A pipe cutter's blade swings on this pin, which the user pushes out by hand to change the blade and must not be able to put back the wrong way round. Measured from the blade's middle plane, the 2.5 mm blade has a 6 mm bore; a return arm with a 6.1 mm bore lies from -1.5 to -3.3; the rear casting has a 6 mm bore from -3.5 to its outer face at -10.6; the front casting has a 5 mm bore from 2.1 to 7.5, then an open recess up to 10.6. A 0.8 mm plate with a fork 4.1 mm wide slides across that recess from 7.5 to 8.3 and must hold the pin endways, also when paint shifts the castings by a few tenths. The cut loads the pin sideways with 4.4 kN, and 100,000 are needed a year.

Two bore sizes answer the demand for one way in: a 5.9 mm shank for the rear and the blade, and a 4.9 mm nose for the front. The shank cannot enter the front bore, and a short cone between them leads the pin home.

The nose is the weakest loaded section, 18.9 mm². Even if it took the whole 4.4 kN, the shear would be 233 MPa. Bending across the return arm's room adds to the load on the shank, so the pin is 42CrMo4, hardened and ground.

The groove is 4 mm in diameter and 1.6 mm wide for the 0.8 mm plate, which leaves room for paint and scatter. The end stops at 10.2, just below the outer face, and is rounded to find its bore. An 8.4 mm head, 1.8 mm thick, seats on the rear casting. Cold heading forms head and nose without waste, and the groove is rolled.

CAD program (CadQuery, mm):

```python
"""Blade pin."""

import cadquery as cq

BORE = 6
NOSE_BORE = 5
PLAY = 0.1
WAIST = 10.6
RECESS_FLOOR = 7.5
BLADE_T = 2.5
PLATE_T = 0.8
PIN_GROOVE = 4
SHANK = (BORE - PLAY) / 2
PIN_NOSE = (NOSE_BORE - PLAY) / 2
GROOVE_AT, PIN_STEP, PIN_END = (RECESS_FLOOR - 0.2, RECESS_FLOOR + PLATE_T + 0.6), (BLADE_T / 2, 2.1), 10.2  # the groove leaves room for the halves' coat; the step lets the pin in from the rear only
BLADE_PIN = [(4.2, -WAIST - 1.8), (4.2, -WAIST), (SHANK, -WAIST), (SHANK, PIN_STEP[0]), (PIN_NOSE, PIN_STEP[1]), (PIN_NOSE, GROOVE_AT[0]), (PIN_GROOVE / 2, GROOVE_AT[0]),
             (PIN_GROOVE / 2, GROOVE_AT[1]), (PIN_NOSE, GROOVE_AT[1]), (PIN_NOSE, PIN_END)]

result = (
    cq.Workplane("XZ")
    .polyline([(0, BLADE_PIN[0][1]), *BLADE_PIN, (0, PIN_END)])
    .close()
    .revolve(360, (0, 0, 0), (0, 1, 0))
    .faces("<Z").edges().fillet(0.5)
    .faces(">Z").edges().fillet(0.6)
)
```
